Each of the four solar panels on a pond buoy needs a stiff backing that can be unscrewed when the panel cracks; 800 are used a year. It carries a glued laminate 246 × 118 mm, whose 40 × 30 mm junction box sticks out 10 mm behind, centred 15 mm from the panel's middle towards the buoy's axis.

With the panel's middle as datum, 200 mm from that axis, four M5 screws with 12 mm washers stand at 262 mm along and 86 mm across. They sit in a moulded polyethylene deck, which scatters and grows in the sun. A trough in the deck, 60 mm wide and at least 17 mm deep under the junction box, takes the box and its lead; it runs out from the buoy's middle and ends 210 mm from the axis. Identical panels lie at 90° on either side, meeting this one's ground on the 45° lines, and the deck's flat ends 289 mm from the axis. Rain, sun and spray reach all faces.

A flat plate is enough, so it is laser-cut from 2 mm aluminium, tumbled and powder coated. At 278 × 132 mm it leaves a margin round the laminate and room for the screws beyond its ends.

The corners follow the neighbours. Left square, the inner ones would cross the 45° lines, since the inner edge lies 134 mm from the axis and the half-length is 139 mm; cutting off 18 × 18 mm leaves about 9 mm to each line. The outer ones would reach 299 mm, so 14 × 26 mm comes off and they stay on the flat.

Over 262 mm and 40 K, polyethylene outgrows aluminium by about 1.3 mm. The screw holes are therefore slots, 9 mm along the plate and 6.5 mm across, which give 2 mm either way lengthwise, and the washers bridge them. A 34 × 44 mm window clears the junction box by 2 mm all round.

The part in CadQuery (millimetres):

```python
"""Panel plate."""

import cadquery as cq

PANEL_L = 278
PANEL_W = 132
PANEL_T = 2
PANEL_INNER_CUT, PANEL_OUTER_CUT, PANEL_CORNER = (18, 18), (14, 26), 6
PANEL_SCREWS = (86, 262)
PANEL_SLOT = (9, 6.5)  # for the scatter of the moulding and its growth in the sun
JUNCTION, JUNCTION_AT = (30, 40, 10), -15
SHEET_CORNER = 4


def corners(pitch, centre=(0, 0)):
    """The four points of a rectangular pattern."""
    return [(centre[0] + i * pitch[0] / 2, centre[1] + j * pitch[1] / 2) for i in (-1, 1) for j in (-1, 1)]


x, y = PANEL_W / 2, PANEL_L / 2
side = [(x, y - PANEL_OUTER_CUT[1]), (x - PANEL_OUTER_CUT[0], y), (PANEL_INNER_CUT[0] - x, y), (-x, y - PANEL_INNER_CUT[1])]
plate = (
    cq.Workplane("XY")
    .polyline(side + [(u, -v) for u, v in reversed(side)])
    .close()
    .extrude(PANEL_T)
    .edges("|Z")
    .fillet(PANEL_CORNER)
)
slots = cq.Workplane("XY").pushPoints(corners(PANEL_SCREWS)).slot2D(*PANEL_SLOT, angle=90).extrude(PANEL_T)
window = (
    cq.Workplane("XY")
    .center(JUNCTION_AT, 0)
    .rect(JUNCTION[0] + 4, JUNCTION[1] + 4)
    .extrude(PANEL_T)
    .edges("|Z")
    .fillet(SHEET_CORNER)
)

result = plate.cut(slots).cut(window)
```
